Six wire ends of a three-phase motor winding have to be clamped in its connection box, on a board that insulates them at up to 690 V.

Datum is the centre of the pedestal's top, which is earthed metal. Two bosses with M4 threads stand level with it, 11 mm to either side along the motor. The terminals are M5 x 25 hexagon screws, standing head down; heads are 8 mm across flats and 3.5 high. Flat links with holes 22 mm apart must be able to join neighbours both along and across the motor. Keep live metal at least 5 mm from the pedestal.

Wires and an earth terminal leave room for 72 mm along and 46 mm across. The pedestal can reach 85 °C, and the nuts are tightened with an ordinary spanner. Annual need: 20,000.

The board sits on hot metal and holds screws against a spanner, so it must not soften. BMC, a glass-filled thermoset, is compression moulded to shape.

Two rows of three studs, 22 mm apart both ways, let the same links join them along or across. The board is 62 × 40 mm and 14 mm high.

Each stud's head lies in a hexagon pocket from below, 8.6 mm across flats at the mouth and 8.3 at the top, which stops it turning. The pockets are 9 mm deep and leave a 5 mm web to clamp on. The heads' undersides are then 9 − 3.5 = 5.5 mm above the pedestal.

The fixing screws touch earthed metal, so they sit between the rows, in wells 9 mm wide and 6 mm deep that sink their heads away from the links. Pockets open downward and wells upward, all with draft, so the mould needs no slides.

The part in FreeCAD (millimetres):

```python
"""Terminal board."""

import FreeCAD as App
import Part
from FreeCAD import Vector
from math import cos, radians, sin, tan

DRAFT = 1.5
CLEAR = {3: 3.4, 4: 4.5, 5: 5.5, 6: 6.6, 8: 9}
NUT = {5: (8, 4.7), 6: (10, 5.2)}  # ISO 4032: across flats, height
PEDESTAL_X = -51
BOARD_L = 62
BOARD_W = 40
BOARD_H = 14
BOARD_WEB = 5
STUD_PITCH = 22


def slope(length, angle=DRAFT):
    return length * tan(radians(angle))


def rounded_rectangle(length, width, corner, z):
    """A closed wire at height z, centred on the z axis."""
    x, y = length / 2 - corner, width / 2 - corner
    centres = [(x, y), (-x, y), (-x, -y), (x, -y)]
    arcs = [
        Part.makeCircle(corner, Vector(cx, cy, z), Vector(0, 0, 1), 90 * i, 90 * (i + 1))
        for i, (cx, cy) in enumerate(centres)
    ]
    edges = []
    for i, arc in enumerate(arcs):
        following = arcs[(i + 1) % 4]
        start = arc.valueAt(arc.LastParameter)
        end = following.valueAt(following.FirstParameter)
        edges += [arc, Part.makeLine(start, end)]
    return Part.Wire(edges)


def hexagon(apothem, z):
    """A closed hexagonal wire at height z, with a corner on +x."""
    r = apothem / cos(radians(30))
    points = [Vector(r * cos(radians(a)), r * sin(radians(a)), z) for a in range(0, 360, 60)]
    return Part.makePolygon(points + points[:1])


def block(length, width, corner, z0, z1, taper=DRAFT):
    """A rounded block that has its size at z0 and narrows toward z1."""
    inset = slope(z1 - z0, taper)
    bottom = rounded_rectangle(length, width, corner, z0)
    top = rounded_rectangle(length - 2 * inset, width - 2 * inset, corner - inset, z1)
    return Part.makeLoft([bottom, top], True, True)


def peg(d, z0, z1, taper=DRAFT):
    """A round boss or core pin that has its diameter at z1 and widens toward z0."""
    height = abs(z1 - z0)
    return Part.makeCone(d / 2 + slope(height, taper), d / 2, height,
                         Vector(0, 0, z0), Vector(0, 0, z1 - z0))


BOARD_HOLES = [(PEDESTAL_X + x * STUD_PITCH / 2, 0) for x in (-1, 1)]
STUDS = [(x * STUD_PITCH, y * STUD_PITCH / 2) for y in (-1, 1) for x in (-1, 0, 1)]  # U1 V1 W1, W2 U2 V2

board = block(BOARD_L, BOARD_W, 4, 0, BOARD_H)

nut_depth = BOARD_H - BOARD_WEB
nut_apothem = NUT[5][0] / 2 + 0.3
nut_pocket = Part.makeLoft(
    [hexagon(nut_apothem, 0), hexagon(nut_apothem - slope(nut_depth, 1), nut_depth)], True, True
)
stud_hole = peg(CLEAR[5] - 0.3, 0, BOARD_H, 1)
for x, y in STUDS:
    board = board.cut(nut_pocket.translated(Vector(x, y, 0)))
    board = board.cut(stud_hole.translated(Vector(x, y, 0)))

head_recess = peg(9, BOARD_H, BOARD_WEB + 3, 1)
screw_hole = peg(CLEAR[4], BOARD_H, 0, 1)
for x, y in BOARD_HOLES:
    board = board.cut(head_recess.translated(Vector(x - PEDESTAL_X, y, 0)))
    board = board.cut(screw_hole.translated(Vector(x - PEDESTAL_X, y, 0)))

result = board
Part.show(result)
```
